At the tail of each track of a wall-climbing robot, a free-running wheel turns a T10 toothed belt round; 80 wheels a year are needed. The belt is 50 mm wide, its inner land lies 0.92 mm inside the pitch line, and its run calls for 15 teeth. A notched guide ridge, 13 mm wide and 5 mm high from the land, runs along its middle. The wheel turns between plates 45 mm apart, on two sealed 12 × 21 × 5 mm bearings that sit against the ends of a 32.8 mm long, 13.5 mm thick axle collar. Each belt run pulls with up to 280 N, at 80 rpm, in water and spray.

Acetal suits a wheel that runs wet against belt teeth: it doesn't rust and needs no grease. At 80 a year it is turned from bar, and its teeth are milled.

Fifteen teeth at 10 mm pitch give a 47.7 mm pitch circle; less twice 0.92 mm, the rim is 45.9 mm. The tooth spaces have round floors of 2.1 mm radius, so a 4 mm cutter can make them. They run straight through the full 44 mm width, which leaves 0.5 mm to each plate.

A groove 14 mm wide and 5.5 mm deep round the middle guides the ridge with 0.5 mm of play on each side and below.

The bearing seats start 32.8 mm apart, to match the collar, and are bored to 20.9 mm: plastic needs that 0.1 mm of interference to grip the rings. Between them a 19 mm bore clears the collar and leaves a shoulder for each outer ring.

The model, in build123d:

```python
"""Idler."""

import math
from build123d import *

EDGE = 0.4  # lead-in on shafts and bores
TIGHT_IN_PLASTIC = 0.1
TRACK_GAP = 45
BELT_PITCH = 10
BELT_LAND = 0.92
RIDGE_W = 13
RIDGE_H = 5
RIDGE_PLAY = 0.5
PULLEY_TEETH, IDLER_TEETH, ROLLER_TEETH, WHEEL_W = 27, 15, 12, TRACK_GAP - 1
PULLEY_R, IDLER_R, ROLLER_R = (n * BELT_PITCH / math.tau - BELT_LAND for n in (PULLEY_TEETH, IDLER_TEETH, ROLLER_TEETH))
GROOVE_W, GROOVE_R, GROOVE_FLANK = 6.6, 2.1, 25  # round floor for a 4 mm cutter
IDLER_BEARING = (12, 21, 5)
IDLER_SPAN = 32.8
IDLER_BORE = 19


def lathe_line(steps, inside=False):
    """(radius, z) corners of a stepped outside or bore, from (diameter, from, to) steps; each edge that stands out is broken."""
    points, way = [], -1 if inside else 1
    for k, (d, z0, z1) in enumerate(steps):
        for z, other, inward in ((z0, k - 1, 1), (z1, k + 1, -1)):
            rise = way * (d - steps[other][0]) / 2 if 0 <= other < len(steps) else 1
            broken = [(d / 2 - way * EDGE, z), (d / 2, z + inward * EDGE)][::inward]
            points += broken if rise > EDGE + 0.1 and d else [(d / 2, z)]
    return points


def turned(outside, inside=None):
    """The half section between a stepped outside and a stepped bore."""
    line = lathe_line(outside)
    back = lathe_line(inside, True) if inside else [(0, line[0][1]), (0, line[-1][1])]
    with BuildSketch(Plane.XZ) as half:
        Polygon(*line, *back[::-1], align=None)
    return half.sketch


def groove_points(radius):
    """One tooth space on the +x axis: mouth, flank's foot and floor, for the side y > 0."""
    sin, cos = math.sin(math.radians(GROOVE_FLANK)), math.cos(math.radians(GROOVE_FLANK))
    rim = math.sqrt(radius ** 2 - GROOVE_W ** 2 / 4)
    centre = rim - (GROOVE_W / 2 - GROOVE_R / cos) * cos / sin
    return (rim + 2 * cos, GROOVE_W / 2 + 2 * sin), (centre - GROOVE_R * sin, GROOVE_R * cos), (centre - GROOVE_R, 0)


def grooves(radius, teeth):
    mouth, foot, floor = groove_points(radius)
    with BuildSketch() as one:
        with BuildLine():
            Polyline(foot, mouth, (mouth[0], -mouth[1]), (foot[0], -foot[1]))
            ThreePointArc((foot[0], -foot[1]), floor, foot)
        make_face()
    with BuildSketch() as spaces:
        with PolarLocations(0, teeth):
            add(one.sketch)
    return spaces.sketch


def rim_steps(diameter, groove_depth):
    """A wheel's rim, with the groove for the belt's ridge."""
    half, groove = WHEEL_W / 2, RIDGE_W / 2 + RIDGE_PLAY
    return [(diameter, -half, -groove), (diameter - 2 * groove_depth, -groove, groove), (diameter, groove, half)]


IDLER_SEATS = [(IDLER_BEARING[1] - TIGHT_IN_PLASTIC, -WHEEL_W / 2, -IDLER_SPAN / 2), (IDLER_BORE, -IDLER_SPAN / 2, IDLER_SPAN / 2),
               (IDLER_BEARING[1] - TIGHT_IN_PLASTIC, IDLER_SPAN / 2, WHEEL_W / 2)]
IDLER_STEPS = (rim_steps(2 * IDLER_R, RIDGE_H + RIDGE_PLAY), IDLER_SEATS)

with BuildPart() as idler:
    revolve(turned(*IDLER_STEPS), Axis.Z)
    extrude(grooves(IDLER_R, IDLER_TEETH), WHEEL_W, both=True, mode=Mode.SUBTRACT)

result = idler.part
```
